Needed: the cover of a gas meter's electronics head, carrying its display and two keys. The housing's rim is z = 0.

- The rim is 97 x 73 mm. Six M3 screws, with washers 6 mm across, go into it at (±26.5, ±29.5) and (±42, 0). The cover must fit either way round.
- A silicone gasket, 1 mm wide and 2 mm high with nubs 1.8 mm across, runs inside the screws and must stay in the lifted cover.
- The display, 48 x 41 x 5 mm, sits on a board 63 mm wide, held from behind by four 2.2 mm screws.
- A clear window, 50 x 43 x 1.5 mm, is bonded in from outside.
- The keys sense a finger through foam pads, 7.5 mm high, that stand on the board and need 20 to 30 % squeeze.
- Room above the rim: 75 mm. People read it standing, from the front.
- IP65, hosed down; -20 to 70 °C; 2,000 a year.

A hosed-down cover should have no openings for keys, so the roof stays closed there, 2.5 mm thick, with each key embossed 0.3 mm. The board's face lies 8 mm below the outer surface, which squeezes the foam from 7.5 to 5.5 mm, or 27 %.

I mould it in polycarbonate, 43 mm high, with the display on a 32° slope towards the reader. The slope makes the mould awkward: the upper flanks of the window's seat and of the screw bosses are drawn upright so that they release. The bosses' pilot holes stand square to the slope and are drilled afterwards. The window lies flush on a 3 mm ledge round a 44 x 37 mm opening.

The gasket's channel is 1.5 mm wide and 1.6 mm deep. The nubs grip its flanks, and the rim closes on the housing at 20 % squeeze. The outline at the rim is the same after half a turn, and the screws sit in six open pockets.

The model, in CadQuery:

```python
"""Cover."""

from math import cos, radians, sin, tan
import cadquery as cq

EDGE, PLAY = 0.5, 0.2
DRAFT = 1
ROOT_R = 0.8
PLAN = (48.5, (40, -34.5), (40, 34.5))  # side ridge, front corner, rear corner
BULGE, CORNER_R = 2, 5
SCREWS = [(26.5 * i, 29.5 * j, 90 * j) for j in (-1, 1) for i in (-1, 1)] + [(42, 0, 0), (-42, 0, 180)]  # x, y, the way its pocket opens
COVER_H, SKIRT_H, BLEND = 43, 4, 2
SKIRT_T, ROOF, POCKET_WALL = 3.5, 2.5, 2.2
CROWN = (44.5, (35, -28), (34, 27))  # the plan at the cover's top
SLOPE = 32
PANEL = cq.Plane(origin=(0, -2.5, 29.5), xDir=(1, 0, 0), normal=(0, -sin(radians(SLOPE)), cos(radians(SLOPE))))  # origin in the screen's middle
POCKET_W, POCKET_Z, FLARE, FLARE_H = 8, 6, 18, 20
FLARE_Z = (35, 35, 22, 22)  # rear and side pockets
SEAL_IN = 1.75
CHANNEL_W = 1.5
CHANNEL_DEEP = 1.6
SEAL_LOOP, SEAL_BEND = 6.6, 1.2  # the gasket's way round each screw
SCREEN, WINDOW, WINDOW_R = (44, 37), (50, 43), 1
SEAT_DEEP = 1.5
KEY, KEY_X, KEY_Y, EMBOSS = (12.5, 10.5), 11.3, -31, 0.3
KEYS = [(-KEY_X, KEY_Y), (KEY_X, KEY_Y)]
SYMBOLS = [[(-3, -3), (3, -3), (0, 2.5)],  # up, enter
           [(-4, -1), (-1.5, -3), (-1.5, -1.7), (4, -1.7), (4, 2.5), (2.6, 2.5), (2.6, -0.3), (-1.5, -0.3), (-1.5, 1)]]
BOARD_DROP = 8
DISPLAY_SCREWS = [(28 * i, y) for i in (-1, 1) for y in (-2, -20)]
PILOT_D, PILOT_DEEP, SCREW_BOSS_D = 1.9, 6, 4.8  # for screws 2.2 x 6.5 in polycarbonate
LEAN, UPRIGHT = tan(radians(DRAFT)), tan(radians(SLOPE + DRAFT))


def plan(inset=0, sizes=PLAN):
    """The head's outline: a ridge at each side, front and back gently bowed."""
    ridge, (fx, fy), (rx, ry) = sizes
    outline = (
        cq.Workplane()
        .moveTo(fx, fy)
        .lineTo(ridge, 0)
        .lineTo(rx, ry)
        .threePointArc((0, ry + BULGE), (-rx, ry))
        .lineTo(-ridge, 0)
        .lineTo(-fx, fy)
        .threePointArc((0, fy - BULGE), (fx, fy))
        .wire()
        .val()
    )
    outline = outline.fillet2D(CORNER_R, outline.Vertices())
    return outline.offset2D(-inset)[0] if inset else outline


def screw_slot(screw, z, reach, width):
    """A round-ended strip from a cover screw out through the wall."""
    x, y, way = screw
    return (
        cq.Workplane(origin=(x, y, z))
        .transformed(rotate=(0, 0, way))
        .center(reach / 2, 0)
        .slot2D(reach + width, width)
    )


def key_outline(w, h):
    """A key's pad, its upper right corner swept wider."""
    return (
        cq.Sketch()
        .rect(w, h)
        .vertices(">X and >Y")
        .fillet(4)
        .reset()
        .vertices("<X or <Y")
        .fillet(2)
        .reset()
    )


def sheet_outline(w, h, r=WINDOW_R):
    return cq.Sketch().rect(w, h).vertices().fillet(r).reset()


def cover_form(side, roof):
    """The cover's outside, or with a side wall and a roof taken off, the room in it."""
    sections = [
        outline.moved(cq.Location((0, 0, z)))
        for z, outline in ((0, plan(side)), (SKIRT_H, plan(side + SKIRT_H * LEAN)), (COVER_H, plan(roof, CROWN)))
    ]
    form = cq.Workplane(obj=cq.Solid.makeLoft(sections, ruled=True))
    form = form.cut(cq.Workplane(PANEL).workplane(offset=-roof).rect(200, 200).extrude(100))
    if roof:
        form = form.cut(cq.Workplane(origin=(0, 0, COVER_H - roof)).rect(200, 200).extrude(100))
    return (
        form.edges()
        .filter(lambda e: e.BoundingBox().zmin > SKIRT_H + 1)
        .fillet(ROOT_R if roof else BLEND)
    )


def screw_pockets(grow, floor):
    """Six notches for the cover screws; the deep ones flare for the driver."""
    r = POCKET_W / 2 + grow
    pockets = cq.Workplane()
    for screw in SCREWS:
        pockets = pockets.union(screw_slot(screw, floor, 2 * POCKET_W, 2 * r).extrude(COVER_H, taper=-DRAFT))
    for (x, y, _), z in zip(SCREWS[2:], FLARE_Z):
        pockets = pockets.union(
            cq.Solid.makeCone(r, r + FLARE_H * tan(radians(FLARE)), FLARE_H, cq.Vector(x, y, z))
        )
    return pockets


def cover_room():
    return cover_form(SKIRT_T, ROOF).cut(screw_pockets(POCKET_WALL, 0))


def seal_line():
    """The gasket's way round the rim; it leaves the screws outside."""
    bays = [cq.Face.makeFromWires(screw_slot(screw, 0, POCKET_W, SEAL_LOOP).val()) for screw in SCREWS]
    way = cq.Face.makeFromWires(plan(SEAL_IN)).cut(*bays).Faces()[0].outerWire()
    return way.offset2D(-SEAL_BEND)[0].offset2D(SEAL_BEND)[0]  # in and out again, to round the corners


def rim_loop(width, height):
    """The gasket, or its channel."""
    way = seal_line()
    outer = cq.Workplane(obj=way).toPending().offset2D(width / 2).extrude(height)
    inner = cq.Workplane(obj=way).toPending().offset2D(-width / 2).extrude(height)
    return outer.cut(inner)


def screen_opening():
    return (
        cq.Workplane(PANEL)
        .workplane(offset=-SEAT_DEEP)
        .placeSketch(sheet_outline(*SCREEN, EDGE))
        .extrude(SEAT_DEEP - ROOF)
    )


rise = BOARD_DROP - ROOF + EDGE
cover = cover_form(0, 0).cut(cover_room()).cut(screw_pockets(0, POCKET_Z))
for x, y, _ in SCREWS:
    cover = cover.cut(cq.Solid.makeCone(1.7, 1.8, POCKET_Z, cq.Vector(x, y, 0)))
cover = cover.cut(rim_loop(CHANNEL_W, CHANNEL_DEEP))

for x, y in DISPLAY_SCREWS:  # bosses, their upper flank upright so that they leave the core
    sections = []
    for up in (0, rise):
        run = PLAY + up * UPRIGHT
        width = SCREW_BOSS_D + 4 * up * LEAN
        sections.append(
            cq.Workplane(PANEL)
            .workplane(offset=up - BOARD_DROP)
            .center(x, y + run / 2)
            .slot2D(run + width, width, 90)
            .val()
        )
    cover = cover.union(cq.Solid.makeLoft(sections, ruled=True))
cover = cover.cut(
    cq.Workplane(PANEL)
    .workplane(offset=-BOARD_DROP)
    .pushPoints(DISPLAY_SCREWS)
    .circle(PILOT_D / 2)
    .extrude(PILOT_DEEP)
)

seat = [  # the window's seat, its upper flank upright so that it leaves the cavity
    sheet_outline(WINDOW[0] + 2 * PLAY, WINDOW[1] + 2 * PLAY + up * UPRIGHT)
    .moved(cq.Location((0, up * UPRIGHT / 2, up - SEAT_DEEP)))
    for up in (0, 2 * SEAT_DEEP)
]
cover = cover.cut(cq.Workplane(PANEL).placeSketch(*seat).loft(ruled=True))
cover = cover.cut(screen_opening())

for (x, y), symbol in zip(KEYS, SYMBOLS):  # the keys are embossed, and sense a finger through the closed roof
    place = PANEL.location * cq.Location((x, y, 0))
    pad = key_outline(*KEY)
    sign = cq.Sketch().polygon([*symbol, symbol[0]])
    for outline, height in ((pad, EMBOSS), (sign, 2 * EMBOSS)):
        for face in outline.moved(place):
            cover = cover.union(cq.Solid.extrudeLinear(face, cq.Vector(0, 0, height)))

result = cover
```
